The focusing wheel of a pair of opera glasses has a 6.3 mm hole through its front, and this part hides it and keeps dust off the greased parts behind. It sits in a round recess 9.6 mm across and 1.0 mm deep, on a flat floor around that hole, and should not stand out beyond the wheel's face, where fingers and bag linings would catch it. Nothing behind it touches it and it carries no load beyond a fingertip; it turns with the wheel, is seen from the front, and is needed 20,000 times a year.

With no load to carry, this can be a thin pressing. I blank it from 0.4 mm C260 brass strip, dome it in a second stroke, then polish and nickel plate it to suit a bright wheel.

The disc is 9.5 mm across, so the 9.6 mm recess centres it without a jig. The outer 0.75 mm stays flat all round. That rim lies wholly on the recess floor, outside the 6.3 mm hole, and gives the adhesive an even film.

Inside the rim the middle 8 mm rises 0.5 mm. The dome stiffens the thin sheet against a fingertip and catches the light better than a flat disc, which would show every ripple once polished. Its top stands 0.9 mm above the floor, 0.1 mm below the wheel's face.

CAD program (CadQuery, mm):

```python
"""Wheel cap."""

import math

import cadquery as cq

CAP_D, CAP_T, CAP_DOME_D, CAP_RISE = 9.5, 0.4, 8, 0.5

# Dome radius and a point halfway along its arc
dome_r = ((CAP_DOME_D / 2) ** 2 + CAP_RISE**2) / (2 * CAP_RISE)
half_angle = math.asin(CAP_DOME_D / 2 / dome_r) / 2
mid_x = dome_r * math.sin(half_angle)
mid_z = CAP_RISE - dome_r * (1 - math.cos(half_angle))

result = (
    cq.Workplane("XZ")
    .moveTo(0, CAP_RISE)
    .threePointArc((mid_x, mid_z), (CAP_DOME_D / 2, 0))
    .lineTo(CAP_D / 2, 0)
    .lineTo(CAP_D / 2, CAP_T)
    .lineTo(CAP_DOME_D / 2, CAP_T)
    .threePointArc((mid_x, mid_z + CAP_T), (0, CAP_RISE + CAP_T))
    .close()
    .revolve(360, (0, 0), (0, 1))
)
```
